- Seals the cover of a battery and electronics bay to IP68, on a pool robot.
- Groove: 1.9 mm deep, 3.2 mm wide at its floor and 3.3 at its mouth. Its centre line is a rectangle of 206.3 x 56.3 mm with corners of 11.15 mm radius.
- The cover is a 2.5 mm plastic plate, stiffened by a 5 mm high rib above each long side of the groove. It lands on the groove's edges, pulled down by ten 2.9 mm screws, up to 56 mm apart. It must not bow between them.
- Warm, chlorinated splashes outside; the bay is opened rarely, for repair, and should then seal again.
- 20,000 a year.

The groove fixes the path, so what remains is the section and the rubber. A round cord of 2.5 mm is squeezed to 1.9 mm, which is 24 per cent. That takes up the unevenness of two moulded faces.

Its area is 4.9 mm² in a groove of about 6.2 mm², so it fills 79 per cent. The rest is room for the rubber to spread; a full groove would hold the cover up. A round cord also starts soft, as it touches along a line, which spares a thin plastic cover between its screws.

Silicone keeps its spring after long squeezing, so the joint can be closed again after a repair. I have it pressed as a closed ring, parted at the middle of the cord. A cut length would need a glued joint, and that is where it would leak.

The part in CadQuery (millimetres):

```python
"""Bay gasket."""

import cadquery as cq

BAY_X = 100
BAY_Y = 201
BAY_HALF, CORD, GROOVE = 25, 2.5, (3.3, 1.9)  # half the bay's width; gasket cord; groove's width and depth

grow = 1.5 + GROOVE[0] / 2
radius = 8 + grow
x = BAY_X + grow
y0, y1 = BAY_Y - BAY_HALF - grow, BAY_Y + BAY_HALF + grow

path = (
    cq.Workplane("XY")
    .moveTo(-x + radius, y0)
    .lineTo(x - radius, y0)
    .tangentArcPoint((x, y0 + radius), relative=False)
    .lineTo(x, y1 - radius)
    .tangentArcPoint((x - radius, y1), relative=False)
    .lineTo(-x + radius, y1)
    .tangentArcPoint((-x, y1 - radius), relative=False)
    .lineTo(-x, y0 + radius)
    .tangentArcPoint((-x + radius, y0), relative=False)
    .close()
)
gasket = cq.Workplane("YZ", origin=(-x + radius, y0, 0)).circle(CORD / 2).sweep(path)

result = gasket
```
